Grippers bolt to this flange at the end of a palletizing robot. Datum: the tool face at z = 0, z up into the robot, in mm.

Tool side: pilots 250 outside, at least 8 high, and 100 inside, at least 10 deep; twelve M12 on a 200 circle, 18 of thread; a 10 dowel at y = 80. Robot side: a reducer carrier, 190 across, ends at z = 38, with twelve M10 on a 160 circle in three groups (0, 20, 40, 60° and every 120°) and a 10 pin at radius 80, 210°. An O-ring in the carrier's end face, 106 inside, seals on the flange. Round the carrier the reducer's fixed case begins at z = 44. A cable sleeve of 60 passes through the middle; its 94 flange seats at z = 22 from below, six M5 on 80. Used grease collects round the sleeve, out to radius 37, and must be let out from the side. A 12 gauge pin enters the rim at +x, z = 25. Load 500 kg, torque 2.2 kN m peak; 100 a year.

Nearly every face here is round about one axis, so the flange is turned from C45 and then drilled from both sides. Blackening leaves the pilots to size.

A rim 4 high stands round the carrier and centres the flange on it. The twelve M10 screws go in from the tool side. Their counterbores are 23 deep, which leaves 15 of steel under the heads and keeps them 13 below the tool face, clear of any gripper. At the peak they share 2,200 / 0.08 = 27.5 kN, or 2.3 kN each, by friction.

The inner pilot is carried down to 22, so that the sleeve's flange also lies below the tool face. Grease leaves through a small hole in the top face into a radial way with an M10 plug in the rim. That way stops short of the central bore. The cables run inside the sleeve, which keeps the grease off them; liquid gasket under the sleeve's flange shuts the gap of 0.05 round it. The body is 258 across, a 4 step behind the 250 pilot.

The gauge hole is blind, so it is drilled to 16 and reamed to 14. With its floor at 14 too, there would be no room for the reamer's lead.

The model, in CadQuery:

```python
"""Tool flange."""

import math
import cadquery as cq

PITCH = {5: 0.8, 10: 1.5, 12: 1.75}
TAP_DRILL = {5: 4.2, 10: 8.5, 12: 10.2}
CLEARANCE = {10: 11}
COUNTERBORE = {10: 18}
GAUGE = 12  # each axis is at its zero when the fitter's gauge pin enters a reamed hole on either side of the joint.


def polar(radius, angle):
    return radius * math.cos(math.radians(angle)), radius * math.sin(math.radians(angle))


def inward(point, direction):
    """A workplane on a face, looking into the material."""
    return cq.Workplane(cq.Plane(origin=point, normal=direction))


def bore(body, places, *steps):
    """Cuts a stepped hole at each place: (diameter, depth) from the face inward."""
    for d, depth in steps:
        body = body.cut(places.circle(d / 2).extrude(depth, combine=False))
    return body


def tap(body, places, size, depth):
    """Blind threads, drilled three pitches deeper."""
    return bore(body, places, (size, depth), (TAP_DRILL[size], depth + 3 * PITCH[size]))


def ream(body, places, size, depth):
    """Blind dowel holes, drilled 2 deeper."""
    return bore(body, places, (size, depth), (size - 0.3, depth + 2))


def counterbore(body, places, size, seat, through):
    return bore(body, places, (COUNTERBORE[size], seat), (CLEARANCE[size], through))


def three_groups(offsets):
    return [120 * k + a for k in range(3) for a in offsets]


WRIST_REDUCER = dict(circle=160, angles=three_groups((0, 20, 40, 60)), dowel=(10, polar(80, 210)))

FLANGE_THICK, FLANGE_RECESS = 38, 22
TOOL_SCREWS = cq.Workplane("XY").polarArray(100, 0, 360, 12)
TOOL_DOWEL = cq.Workplane("XY").pushPoints([(0, 80)])
SLEEVE_SCREWS = cq.Workplane("XY").workplane(offset=FLANGE_RECESS).polarArray(40, 0, 360, 6)
FLANGE_SCREWS = cq.Workplane("XY").pushPoints([polar(WRIST_REDUCER["circle"] / 2, a) for a in WRIST_REDUCER["angles"]])
FLANGE_WAY = 100  # old grease leaves the reducer round the sleeve, and the flange by a plug in its rim.
FLANGE_OUTLET = inward((*polar(129, FLANGE_WAY), 30), (*polar(-1, FLANGE_WAY), 0))


def make_tool_flange():
    rim = FLANGE_THICK + 4
    flange = (
        cq.Workplane("XZ")
        .polyline([
            (50, 1), (51, 0), (124, 0), (125, 1), (125, 8), (128, 8), (129, 9),
            (129, rim - 1), (128, rim), (96, rim), (95, rim - 1), (95, FLANGE_THICK),
            (30.05, FLANGE_THICK), (30.05, FLANGE_RECESS), (50, FLANGE_RECESS),
        ])
        .close()
        .revolve(360, (0, 0, 0), (0, 1, 0))
    )
    flange = tap(flange, TOOL_SCREWS, 12, 18)
    flange = ream(flange, TOOL_DOWEL, 10, 10)
    flange = counterbore(flange, FLANGE_SCREWS, 10, 23, FLANGE_THICK)
    flange = tap(flange, SLEEVE_SCREWS, 5, 10)
    size, place = WRIST_REDUCER["dowel"]
    flange = ream(flange, inward((*place, FLANGE_THICK), (0, 0, -1)), size, 10)
    flange = ream(flange, inward((129, 0, 25), (-1, 0, 0)), GAUGE, 14)  # under the one in the wrist housing, for a gauge with two pins
    flange = bore(flange, inward((*polar(37.5, FLANGE_WAY), FLANGE_THICK), (0, 0, -1)), (5, 8))
    flange = bore(flange, FLANGE_OUTLET, (10, 16), (TAP_DRILL[10], 95))
    return flange


result = make_tool_flange()
```
